- Encloses the shoulder motor of a robot arm and its 220 V leads. 120 a year, indoors, knocked now and then.
- Datum: column centre, x forward; z = 0 at the arm's top face.
- It stands on a shelf's ledge at z = 12. Threads are M3: at x = 107, z = 20 on the shelf's sides (y = ±87); at x = 107, z = 128 on two gussets (y = ±86); and at z = 17 on the shelf's nose (x = 250.5).
- The motor is 60 mm square on the axis x = 210 and ends at z = 155.5. It stands on a round gear housing, 79 mm across, that ends at z = 69.5.
- A conduit gland with a 28.3 mm thread stands on that axis, seated at z = 191.
- A cable bracket 67 mm wide, from x = 159 to 193, rises through the roof to z = 247. A cable chain 64 mm wide runs up behind it, as far forward as x = 124, in a trough 70 mm wide on the column's front cover, whose face is at x = 100.
- The saddle's face is at x = 99.
- It must come off with bracket and conduit in place.

The shape is a deep, rounded hood that must insulate and not feed a fire. I mould it in ABS V0 with 2.5 mm walls, which grow to 3.4 mm where the hood's shoulders slope, and paint it. The tool has to be spread over several years at this volume.

Bracket and conduit stay put, so the cover has to slide off forward. Its back is open, and so is the roof: a slot 69 mm wide lets the bracket through and narrows to 28.8 mm for the gland. Once the gland's nut is loose, both leave through the same opening. But the nut sits under the roof with the bracket close behind it, so no spanner reaches it. The roof therefore has two ribs along x, one on each side of the nut, 5 mm deep and 35.5 mm apart: they keep its 35 mm hexagon from turning, and the gland, which swivels under the conduit, is undone from above. The ribs are open at the back, so the loosened nut slides out between them.

The back starts at x = 99.3, just clear of the saddle. The walls have 1° of draft. A notch in the rear leaves room for the cable chain.

Five M3 screws hold it. Behind each, the wall is built inward until it lies on shelf or gusset, so tightening doesn't bend the skin. Under the gland the roof has a flat seat for the nut.

CAD program (build123d, mm):

```python
"""Shoulder cover."""

from functools import cache
from math import hypot, radians, tan
from build123d import *

SHOULDER_X = 210  # column centre to the shoulder axis
CLEAR = {2: 2.4, 3: 3.4, 4: 4.5, 5: 5.5, 6: 6.6, 8: 9}
SINK = {3: 6.5, 4: 8, 5: 9.5, 6: 11, 8: 15}
SHEET = 1.52  # thickness of the cable bracket's sheet
CHAIN_W = 64
CHEEK_X = 99
SHELF_SIDE = 90
SHELF_NOSE_R = 43.5
SHELF_LIP = 12
SHELF_STEP = 3
CHAIN_NOTCH_X, CHAIN_NOTCH_W, COVER_NOTCH_X, COVER_NOTCH_W = 128, 76, 103, 120
GUSSET_Y = 79
GUSSET_T = 14
HOOD_WALL, HOOD_TOP, HOOD_BOLT_X, HOOD_BOLT_ZS = 2.5, 191, 107, (20, 128)
HOOD_DRAFT, HOOD_LEVEL = 1, 85  # moulding draft, and the height that it turns about
HOOD_BACK = CHEEK_X + 0.3  # its open back, which leans forward from here by the draft
HOOD_NOSE = [(239.5, 31.5), (250, 17), (253.5, 0)]
HOOD_ROWS = [
    (6, [(60, 0), (60, 50), (74, 86), (104, 90), (138, 90), (170, 84), (198, 70), (222, 49), (240, 32), *HOOD_NOSE[1:]]),
    (40, [(60, 0), (60, 50), (74, 86), (104, 90), (138, 90), (170, 84), (198, 70), (222, 49), (240, 32), *HOOD_NOSE[1:]]),
    (73, [(60, 0), (60, 50), (74, 86), (104, 90), (138, 90), (169, 83), (193, 67), (217, 46), *HOOD_NOSE]),
    (100, [(60, 0), (60, 50), (74, 86), (104, 90), (135, 90), (162, 82.5), (183, 60), (212, 44), *HOOD_NOSE]),
    (122, [(60, 0), (60, 50), (74, 86), (102, 90), (128, 89), (150, 80), (170, 54), (208, 44), *HOOD_NOSE]),
    (137, [(60, 0), (60, 50), (74, 86), (99, 90), (120, 87), (138, 72), (162, 50), (206, 44), *HOOD_NOSE]),
    (149, [(64, 0), (64, 48), (76, 80), (96, 85), (113, 77), (128, 60), (158, 47), (206, 44), *HOOD_NOSE]),
    (158, [(90, 0), (90, 28), (95, 47), (106, 54), (120, 52), (137, 48), (165, 45), (207, 43.5), *HOOD_NOSE]),
    (172, [(116, 0), (116, 21), (121, 36), (131, 43), (144, 45), (159, 44.5), (181, 44), (210, 43), *HOOD_NOSE]),
    (182, [(142, 0), (142, 19), (146, 32), (154, 39), (165, 42), (178, 42.5), (194, 43), (214, 42), (239, 31), (249, 17), (252.5, 0)]),
    (189, [(172, 0), (172, 14), (175, 24), (181, 31), (188, 34), (197, 36), (206, 37), (218, 36), (236, 26), (245, 14), (248, 0)]),
    (HOOD_TOP, [(188, 0), (188, 9), (190, 16), (193, 21), (198, 25), (204, 27), (210, 28), (218, 27), (229, 20), (236, 11), (238, 0)])]
MAST_FRONT = 193
MAST_W = CHAIN_W + 2 * SHEET
GLAND_THREAD = 28.3
GLAND_NUT = 35  # across its flats
PX = (1, 0, 0)
PY = (0, 1, 0)
MY = (0, -1, 0)
PZ = (0, 0, 1)
UP = (Align.CENTER, Align.CENTER, Align.MIN)
DOWN = (Align.CENTER, Align.CENTER, Align.MAX)


def facing(way, points):
    """Places at these points whose z looks that way: out of the face that is drilled, or along a screw toward its head."""
    return [Plane(p, z_dir=way).location for p in points]


def upright(x, points, way=PX):
    return facing(way, [(x, y, z) for y, z in points])


def sideways(y, points):
    return facing(PY if y > 0 else MY, [(x, y, z) for x, z in points])


def mirrored(half):
    return [*half, *((x, -y) for x, y in half[::-1])]


def block(x0, x1, y0, y1, z0, z1, mode=Mode.ADD):
    with Locations(((x0 + x1) / 2, (y0 + y1) / 2, (z0 + z1) / 2)):
        Box(abs(x1 - x0), abs(y1 - y0), abs(z1 - z0), mode=mode)


def spot_faced(seats, d, below):
    """Room for a screw through a moulded wall, as a slide's pin leaves it."""
    with BuildPart() as pins:
        with Locations(*seats):
            Cylinder(CLEAR[d] / 2, below, align=DOWN)
            Cylinder(SINK[d] / 2, 40, align=UP)
    return pins.part


def outline(points, radius=0, plane=Plane.XY):
    """A sketch through these corners, rounded by one radius or by one for each."""
    radii = radius if isinstance(radius, (list, tuple)) else [radius] * len(points)
    with BuildSketch(plane) as sketch:
        Polygon(*points, align=None)
        for point, r in zip(points, radii):
            if r:
                fillet(sketch.vertices().sort_by_distance((*point, 0))[0], r)
    return sketch.sketch


def rounded(length, width, radius, place=Pos()):
    with BuildSketch(Plane(place)) as sketch:
        RectangleRounded(length, width, radius)
    return sketch.sketch


def even(rows, count):
    """Rows of numbers at even steps, on curves that pass through the given rows and never overshoot them."""
    steps = [hypot(b[0] - a[0], sum(abs(v - u) for u, v in zip(a[1:], b[1:])) / (len(a) / 2)) for a, b in zip(rows, rows[1:])]
    rates = [[(v - u) / h for u, v in zip(a, b)] for a, b, h in zip(rows, rows[1:], steps)]
    slopes = [rates[0], *([2 * p * q / (p + q) if p * q > 0 else 0 for p, q in zip(a, b)] for a, b in zip(rates, rates[1:])), rates[-1]]
    out = []
    for i in range(count):
        s, k = i * sum(steps) / (count - 1), 0
        while k < len(steps) - 1 and s > steps[k]:
            s, k = s - steps[k], k + 1
        t, h = s / steps[k], steps[k]
        out.append([(1 + 2 * t) * (1 - t) ** 2 * a + t * (1 - t) ** 2 * h * p + t * t * (3 - 2 * t) * b + t * t * (t - 1) * h * q for a, b, p, q in zip(rows[k], rows[k + 1], slopes[k], slopes[k + 1])])
    return out


def skin(rows, count, wall=0, drop=0, lean=0):
    """A smooth solid through level outlines (z, half outline). With wall and drop: the room inside, that much narrower and lower. With lean: narrower by that much a millimetre of height."""
    sections, knots = [], None
    for z, *numbers in even([(z, *(v for point in half for v in point)) for z, half in rows], count):
        half = [Vector(x, y, z - drop) for x, y in zip(numbers[::2], numbers[1::2])]
        loop = [*half, *(Vector(p.X, -p.Y, p.Z) for p in half[-2:0:-1])]
        ahead = [(b - a).normalized() for a, b in zip(loop, loop[1:] + loop[:1])]
        knots = knots or [sum((b - a).length for a, b in zip(loop[:k], (loop * 2)[1:])) for k in range(len(loop) + 1)]
        loop = [p + (ahead[k] + ahead[k - 1]).normalized().cross(Vector(PZ)) * (wall + lean * z) for k, p in enumerate(loop)]
        curve = Edge.make_spline(loop, periodic=True, parameters=knots)
        ways = [Vector(curve.geom_adaptor().DN(knot, 1)) for knot in knots]
        stretches = [Edge.make_spline((loop * 2)[k:k + 4], [ways[k], ways[k + 3]], parameters=knots[k:k + 4], scale=False) for k in range(0, len(loop), 3)] if count == 2 else [curve]
        sections.append(Wire(stretches))
    return Solid.make_loft(sections)


HOOD_RIB = [(SHELF_SIDE - SHELF_STEP, HOOD_BOLT_ZS[0]), (GUSSET_Y + GUSSET_T / 2, HOOD_BOLT_ZS[1])]  # where it lies on shelf and gusset
HOOD_SEATS = [*(seat for s in (-1, 1) for y, z in HOOD_RIB for seat in sideways(s * (y + SHELF_STEP), [(HOOD_BOLT_X, z)])), *upright(SHOULDER_X + SHELF_NOSE_R, [(0, 17)])]


def moulding(body, room, holes):
    with BuildPart() as cover:
        add(body)
        if holes:
            add(holes, mode=Mode.SUBTRACT)
        add(room, mode=Mode.SUBTRACT)
    return cover.part


def chain_notch(z0, z1, taper=0):
    """Room for the front cover, the trough and the chain's fixed run."""
    half = [(80, COVER_NOTCH_W / 2 + 23), (COVER_NOTCH_X, COVER_NOTCH_W / 2), (COVER_NOTCH_X, CHAIN_NOTCH_W / 2), (CHAIN_NOTCH_X, CHAIN_NOTCH_W / 2)]
    extrude(outline(mirrored(half), [0, 8, 2, 6, 6, 2, 8, 0], Plane.XY.offset(z0)), z1 - z0, dir=PZ, taper=taper, mode=Mode.SUBTRACT)


@cache
def shoulder_cover_shapes():
    """The outside, the room under it, and the screws' holes."""
    (y0, z0), (y1, z1), nose, lean = *HOOD_RIB, SHOULDER_X + SHELF_NOSE_R - SHELF_STEP, tan(radians(HOOD_DRAFT))
    with BuildPart() as rib:  # behind the screws of one side
        extrude(outline([(y0, 0), (y0, z0 + 4), (y1, z1 - 4), (y1, 165), (100, 165), (100, 0)], plane=Plane.YZ.offset(HOOD_BOLT_X)), 12, both=True)
        extrude(outline([(90, 0), (HOOD_BOLT_X + 4, 0), (HOOD_BOLT_X + 6, 165), (90, 165)], plane=Plane.XZ), 100, both=True, mode=Mode.INTERSECT)
    with BuildPart() as room:
        add(skin(HOOD_ROWS, 32, HOOD_WALL - lean * HOOD_LEVEL, HOOD_WALL - 0.2, lean))
        add([rib.part, mirror(rib.part, Plane.XZ, mode=Mode.PRIVATE)], mode=Mode.SUBTRACT)
        extrude(outline([(nose, 0), (nose, z0 + 2), (nose - 1.6, 185), (nose + 5, 185), (nose + 5, 0)], plane=Plane.XZ), 4.5, both=True, mode=Mode.SUBTRACT)  # and one in the nose
        with Locations((SHOULDER_X, 0, HOOD_TOP - 4)):  # leaves a seat for the gland's nut
            Cone(20, 22, 4, align=UP, mode=Mode.SUBTRACT)
        for s in (-1, 1):  # and a rib on each side of the nut, open at the back, which keeps it from turning
            flank = [(GLAND_NUT / 2 + out, HOOD_TOP - down) for out, down in ((0.2, 0), (0.35, 9), (2.5, 9), (4.5, 0))]
            extrude(outline([(s * y, z) for y, z in flank], plane=Plane.YZ.offset(MAST_FRONT)), 32, dir=PX, mode=Mode.SUBTRACT)
        block(0, 320, -150, 150, -10, SHELF_LIP)
    with BuildPart() as body:
        add(skin(HOOD_ROWS, 32, -lean * HOOD_LEVEL, 0, lean))
        extrude(outline([(0, 0), (HOOD_BACK, 0), (HOOD_BACK + lean * HOOD_TOP, HOOD_TOP), (0, HOOD_TOP)], plane=Plane.XZ), 100, both=True, mode=Mode.SUBTRACT)
        chain_notch(100, HOOD_TOP, -HOOD_DRAFT)
        # The roof is open from the back to the gland
        extrude(rounded(MAST_FRONT + 0.5 - COVER_NOTCH_X, MAST_W + 2, 2, Pos((COVER_NOTCH_X + MAST_FRONT + 0.5) / 2, 0, 150)), 50, taper=-HOOD_DRAFT, mode=Mode.SUBTRACT)
        with BuildSketch(Plane.XY.offset(HOOD_TOP - 9)):
            SlotCenterPoint((MAST_FRONT, 0), (SHOULDER_X, 0), GLAND_THREAD + 0.5)
        extrude(amount=10, taper=-HOOD_DRAFT / 2, mode=Mode.SUBTRACT)
    return body.part, room.part, spot_faced(HOOD_SEATS, 3, SHELF_STEP)


result = moulding(*shoulder_cover_shapes())
```
